Body of a polishing head's floating unit, rising 4 mm. Datum: shaft axis, lower face; y back.

- Shaft bearings: two 8 x 16 x 5, in from below, upper end at z 25; an M3 screw from the right at 12.5 holds their spacer.
- Slip ring: 22 mm, z 48 to 70, M3 from the right at 56; its turning leads enter the shaft at about z 43, reached from the right. Coupling: 14 mm, z 72 to 94, lower screw at 79 reached from behind.
- Motor: face at z 97, 42.3 square, 22 pilot, M3 on 31. Leads come up on the left.
- Earth for the cable's screen: M3 from the left at y -12, z 81.5; its lead comes out beside it at y 0, through a bush in a 3.4 mm hole.
- Guide rail: 9 wide, foot at y 14, z 0 to 46, M3 at 13 and 33.
- Front, y -15: M3 at z 11.5 and 41; M5 x 0.5 sensor at 34.
- Fixed head: an actuator, 15 mm, at x 15.5, y -17.5, and a probe, 8 mm, at x -15.5; roof top at z 76.

Load: 20 N upward on the shaft. Grit. 200 a year.

Bearings, guide and motor must keep their places to one another, so the slide is a single milled piece of 6061, which also keeps the floating weight low.

The lower body is 28 mm wide, leaving about 6 mm round the bearing seats and 3 mm round the slip ring. Its front narrows to an 8 mm nose, and the sloping flanks pass the actuator with 2 mm to spare.

Bearings go in from below against a shoulder at z 25. Slip ring and coupling go in from above, through a 22.05 mm bore that also centres the motor. The coupling takes up the small error between the two bores.

Above the roof the body widens into a 50 x 51 mm plate, 0.5 mm clear when down. The motor's screws enter it from beneath. A slot 8 mm wide on the left leads the cables in, and a 3.4 mm hole at the back admits the coupling's key. A 0.8 mm ridge aligns the rail.

CAD program (FreeCAD, mm):

```python
"""Slide. Here z is 143 more than in the brief: the lower face lies at z 143."""

import FreeCAD as App
import Part
from FreeCAD import Vector
from math import radians, tan


def grid(first, second):
    return [(a, b) for a in first for b in second]


def square(a):
    """The corners of a square hole pattern."""
    return grid(both(a / 2), both(a / 2))


def both(half, middle=0):
    return middle - half, middle + half


PITCH = {2: 0.4, 2.5: 0.45, 3: 0.5, 4: 0.7, 5: 0.8, 6: 1}
CLEARANCE = {2.5: 2.9, 3: 3.4, 4: 4.5, 5: 5.5, 6: 6.6}
COUNTERBORE = {3: 6.2, 4: 8, 5: 9.5, 6: 11}
LEAD_IN = 0.4
B688 = (8, 16, 5)
NEMA17 = 42.3
NEMA17_HOLES = 31
NEMA_PILOT = 22
MGN9 = dict(rail=(9, 6.5, 3.5), width=20, length=39.9, height=10, gap=2, holes=(15, 16))
RAIL_DATUM = (3, 0.8)  # width and height of the ridge that a rail is pushed against
SENSOR_D = 5
STUD_Z = (154.5, 184)
SLIDE_HALF, SLIDE_CLIP, SLIDE_NOSE, SLIDE_Z = 14, 2, (4, -15, -6), (143, 219.5)
MOUNT_X, MOUNT_Y, MOUNT_Z, SPACER_TOP, DUCT = (-27, 23), both(25.5), 230, 240, ((-27, -20), both(7), -24)
BOND_SCREW = (-12, 224.5)
SCREEN_BUSH = (3.4, 2.4, 1.2)  # hole, bore, length
FLOAT_RAIL_Z = (143, 189)
FLOAT_RAIL_SCREWS = (156, 176)
GRAIN_SEAT, GRAIN_NUT_ROOM, GRAIN_SPACER_SCREW = 168, 14, 155.5
GRAIN_SENSOR_Z = 177
LEAD_WAY, LEAD_WAY_END, LEAD_WAY_Z, LEAD_PORT = 8, -21.5, 204, (9, 185.5)  # for the slip ring's fixed and turning leads
SLIP_RING_Z = (191, 213)
COUPLING_SCREWS = (222, 233)
AXES = {"X": Vector(1, 0, 0), "Y": Vector(0, 1, 0), "Z": Vector(0, 0, 1)}


def outline(*corners):
    """A face through corners (a, b)."""
    points = [Vector(a, b, 0) for a, b in corners]
    return Part.Face(Part.makePolygon(points + points[:1]))


def rect(across, up):
    return outline((across[0], up[0]), (across[1], up[0]), (across[1], up[1]), (across[0], up[1]))


def clipped(across, up, clip):
    (a, b), (c, d) = across, up
    return outline((a + clip, c), (b - clip, c), (b, c + clip), (b, d - clip), (b - clip, d), (a + clip, d), (a, d - clip), (a, c + clip))


def slot(start, end, width):
    """A slot along X with round ends about start and end, where start < end."""
    r = width / 2
    return Part.Face(Part.Wire([
        Part.LineSegment(Vector(start, -r, 0), Vector(end, -r, 0)).toShape(),
        Part.Arc(Vector(end, -r, 0), Vector(end + r, 0, 0), Vector(end, r, 0)).toShape(),
        Part.LineSegment(Vector(end, r, 0), Vector(start, r, 0)).toShape(),
        Part.Arc(Vector(start, r, 0), Vector(start - r, 0, 0), Vector(start, -r, 0)).toShape(),
    ]))


def pad(span, face):
    """Extrudes a face along Z over a span."""
    return face.translated(Vector(0, 0, span[0])).extrude(Vector(0, 0, span[1] - span[0]))


def on(side, level, *points):
    """Places on the face that looks toward side, each with its z pointing out of the piece."""
    out = AXES[side[1]] * (1 if side[0] == "+" else -1)
    turn = App.Rotation(Vector(0, 0, 1), out)
    if side[1] == "X":
        positions = [Vector(level, a, b) for a, b in points]
    elif side[1] == "Y":
        positions = [Vector(a, level, b) for a, b in points]
    else:
        positions = [Vector(a, b, level) for a, b in points]
    return [App.Placement(position, turn) for position in positions]


def sink(places, *steps):
    """Round holes, by their (diameter, depth) from the mouth inward."""
    cutters = []
    for (d1, start), (d2, end) in zip(steps, steps[1:]):
        if start == end:
            continue
        base, inward = Vector(0, 0, -start), Vector(0, 0, -1)
        if d1 == d2:
            cutter = Part.makeCylinder(d1 / 2, end - start, base, inward)
        else:
            cutter = Part.makeCone(d1 / 2, d2 / 2, end - start, base, inward)
        cutters += [cutter.transformed(place.toMatrix()) for place in places]
    return cutters


def point_of(d, depth):
    return (0, depth + d / 2 / tan(radians(70)))


def hole(places, d, depth):
    return sink(places, (d, 0), (d, depth))


def seat(places, d, depth):
    """A bearing seat or register, with its lead-in."""
    return sink(places, (d + 2 * LEAD_IN, 0), (d, LEAD_IN), (d, depth))


def tapped(places, m, depth):
    """A blind thread, with the tap drill running on beyond it."""
    pitch = PITCH[m]
    core, end = round(m - pitch, 2 if m < 3 else 1), depth + 2 * pitch
    return sink(places, (m, 0), (m, depth), (core, depth), (core, end), point_of(core, end))


def counterbored(places, m, head, depth):
    return sink(places, (COUNTERBORE[m], 0), (COUNTERBORE[m], head), (CLEARANCE[m], head), (CLEARANCE[m], depth))


def rail_datum(guide, face):
    side = guide["rail"][0] / 2
    return rect((side, side + RAIL_DATUM[0]), (face, face + RAIL_DATUM[1]))


def slide_outline():
    (nose, front, cheek), half = SLIDE_NOSE, SLIDE_HALF
    side = [(nose, front), (half, cheek), (half, half - SLIDE_CLIP), (half - SLIDE_CLIP, half)]
    return outline(*side, *[(-x, y) for x, y in side[::-1]])


def spacer():
    """The motor's spacer with the duct, the corners between them rounded."""
    span = (MOUNT_Z, SPACER_TOP)
    body = pad(span, clipped(both(NEMA17 / 2), both(NEMA17 / 2), 4))
    body = body.fuse(pad(span, rect(*DUCT[:2]))).removeSplitter()
    middle = (MOUNT_Z + SPACER_TOP) / 2
    corners = [Vector(-NEMA17 / 2, y, middle) for y in DUCT[1]]
    edges = [e for e in body.Edges if any((e.CenterOfMass - c).Length < 0.01 for c in corners)]
    return body.makeFillet(3.3, edges)


low, half, front = SLIDE_Z[0], SLIDE_HALF, SLIDE_NOSE[1]

part = pad(SLIDE_Z, slide_outline())
part = part.fuse(pad(FLOAT_RAIL_Z, rail_datum(MGN9, half)))
part = part.fuse(pad((SLIDE_Z[1], MOUNT_Z), rect(MOUNT_X, MOUNT_Y)))
part = part.fuse(spacer()).removeSplitter()

cutters = []
cutters += seat(on("-Z", low, (0, 0)), B688[1], GRAIN_SEAT - low)
cutters += hole(on("-Z", low, (0, 0)), GRAIN_NUT_ROOM, SLIP_RING_Z[0] - low)
cutters += seat(on("+Z", SPACER_TOP, (0, 0)), NEMA_PILOT + 0.05, SPACER_TOP - SLIP_RING_Z[0])
cutters += counterbored(on("-Z", SLIDE_Z[1], *square(NEMA17_HOLES)), 3, 4, SPACER_TOP - SLIDE_Z[1])
cutters += [pad((LEAD_WAY_Z, SPACER_TOP), slot(LEAD_WAY_END, 0, LEAD_WAY))]
cutters += tapped(on("-X", MOUNT_X[0], BOND_SCREW), 3, 5.5)
cutters += hole(on("-X", MOUNT_X[0], (0, BOND_SCREW[1])), SCREEN_BUSH[0], DUCT[2] - MOUNT_X[0])  # its lead
cutters += hole(on("+Y", half, *[(0, z) for z in FLOAT_RAIL_SCREWS]), 3, half - 5)
cutters += hole(on("-Y", front, *[(0, z) for z in STUD_Z]), 3, -front - 5)
cutters += hole(on("+X", half, (0, GRAIN_SPACER_SCREW)), 3, half - 5)
cutters += hole(on("-Y", front, (0, GRAIN_SENSOR_Z)), SENSOR_D, -front - 5)  # M5 x 0.5
cutters += hole(on("+X", half, (0, LEAD_PORT[1])), LEAD_PORT[0], half - 4)
cutters += hole(on("+X", half, (0, SLIP_RING_Z[0] + 8)), 3, half - 9)
cutters += hole(on("+Y", MOUNT_Y[1], (0, COUPLING_SCREWS[0])), 3.4, MOUNT_Y[1] - 9)  # key for the coupling

for cutter in cutters:
    part = part.cut(cutter)

result = part.removeSplitter()
Part.show(result)
```
